We need a small holder for the cable bundle under a robot's hollow base joint, 400 a year. The bundle comes in from the side, is held by a clip, hangs in a loop and then rises into a tube that turns ±170° above. The holder keeps the leads centred under that tube and carries the clip.

Datum: the tube's axis, on the face that meets the standoffs; z points away from them.
- Two M5 standoffs end at (56, 15) and (56, -15).
- A rubber grommet on the axis has a groove 31 mm across and 3 wide. Its bead stands 2 mm out behind the datum face.
- The clip is 12 mm wide. Its M4 screw enters at (56, 33, 42), along y.
- A belt pulley and the tube's end turn 2.5 mm behind the datum face.

The only load is the pull and twist of the leads. The room is dry and closed.

The grommet's groove calls for 3 mm sheet, and the clip's screw stands square to the plate. One piece of 3.04 mm mild steel, laser-cut with a leg bent up, does both jobs without a second bracket.

The outline wraps a 20 mm radius round the grommet's hole and 7 mm radii round the two screw holes, which leaves more than 4 mm of metal at each. Everything on the plate that stands up does so away from the pulley, so the face toward it stays flat. Only the grommet's bead stands out there, by 2 mm, which leaves 0.5 mm to the tube's turning end.

The leg is 14 mm wide for the 12 mm clip and 50 high, 2 mm beyond the clip's edge. Its inside bend radius is 3 mm, about the sheet's thickness. The M4 thread is tapped straight into the leg and gets four turns, enough for a clip that only holds leads. Zinc plating is enough in a dry room.

CAD program (FreeCAD, mm):

```python
"""Harness plate. ."""

from math import acos, cos, degrees, radians, sin

import FreeCAD as App
import Part
from FreeCAD import Vector

THIN_PLATE = 4.76
SHEET = 3.04
CLEAR = {3: 3.4, 4: 4.5, 5: 5.5, 6: 6.6, 8: 9}
LEG_OUT, LEG_LONG, LEG_WIDE, LEG_BEND, LEG_HOLE = 33, 50, 14, 3, 42  # the harness plate's leg, which carries the base's clamp


def polar(r, angle, centre=(0, 0)):
    return centre[0] + r * cos(radians(angle)), centre[1] + r * sin(radians(angle))


def outline(points, arcs):
    """The face inside a closed line through points; arcs gives the middle of the arc that starts at a point, by its index."""
    edges = []
    for k, (start, end) in enumerate(zip(points, points[1:] + points[:1])):
        if k in arcs:
            edges.append(Part.Arc(start, arcs[k], end).toShape())
        else:
            edges.append(Part.LineSegment(start, end).toShape())
    return Part.Face(Part.Wire(edges))


STANDOFFS = {"S": [polar(58, a) for a in (105, 135, -135, -105)], "harness": [polar(58, a) for a in (-15, 15)], "R": [polar(35, a) for a in (90, 135, -135, -90)]}  # about the tube's axis; this plate uses "harness"
GROMMETS = {"S": (31, SHEET, 25), "R": (26, THIN_PLATE, 15)}  # hole, plate, and a bore that keeps the leads off the end of the turning tube
LEG_X, LEG_ROOT = STANDOFFS["harness"][1]


def harness_flat(end):
    """The harness plate with its leg lying flat, as far as y = end."""
    r = LEG_WIDE / 2
    low = STANDOFFS["harness"][0]
    tangent = 15 + degrees(acos((20 - r) / 58))  # direction square to the upper sloping side
    left, right = LEG_X - r, LEG_X + r
    corner = (20 - left * cos(radians(tangent))) / sin(radians(tangent))  # where the leg leaves the sloping side
    points = [
        Vector(*polar(20, tangent), 0),
        Vector(*polar(20, -tangent), 0),
        Vector(*polar(r, -tangent, low), 0),
        Vector(right, low[1], 0),
        Vector(right, end, 0),
        Vector(left, end, 0),
        Vector(left, corner, 0),
    ]
    return outline(points, {0: Vector(-20, 0, 0), 2: Vector(*polar(r, -tangent / 2, low), 0)})


inner, root = LEG_OUT - SHEET, LEG_OUT - SHEET - LEG_BEND - 1
plate = harness_flat(root).extrude(Vector(0, 0, SHEET))

# The bent leg, drawn on its side
x = LEG_X - LEG_WIDE / 2
bend_y, bend_z = inner - LEG_BEND, SHEET + LEG_BEND
leg = outline(
    [
        Vector(x, root, 0),
        Vector(x, bend_y, 0),
        Vector(x, LEG_OUT, bend_z),
        Vector(x, LEG_OUT, LEG_LONG),
        Vector(x, inner, LEG_LONG),
        Vector(x, inner, bend_z),
        Vector(x, bend_y, SHEET),
        Vector(x, root, SHEET),
    ],
    {
        1: Vector(x, *polar(LEG_BEND + SHEET, -45, (bend_y, bend_z))),
        5: Vector(x, *polar(LEG_BEND, -45, (bend_y, bend_z))),
    },
).extrude(Vector(LEG_WIDE, 0, 0))

part = plate.fuse(leg).removeSplitter()

holes = [Part.makeCylinder(GROMMETS["S"][0] / 2, SHEET + 2, Vector(0, 0, -1))]
holes += [Part.makeCylinder(CLEAR[5] / 2, SHEET + 2, Vector(u, v, -1)) for u, v in STANDOFFS["harness"]]
clamp = Part.makeCylinder(4 / 2, SHEET + 2, Vector(LEG_X, inner - 1, LEG_HOLE), Vector(0, 1, 0))

result = part.cut(holes + [clamp]).removeSplitter()
Part.show(result)
```
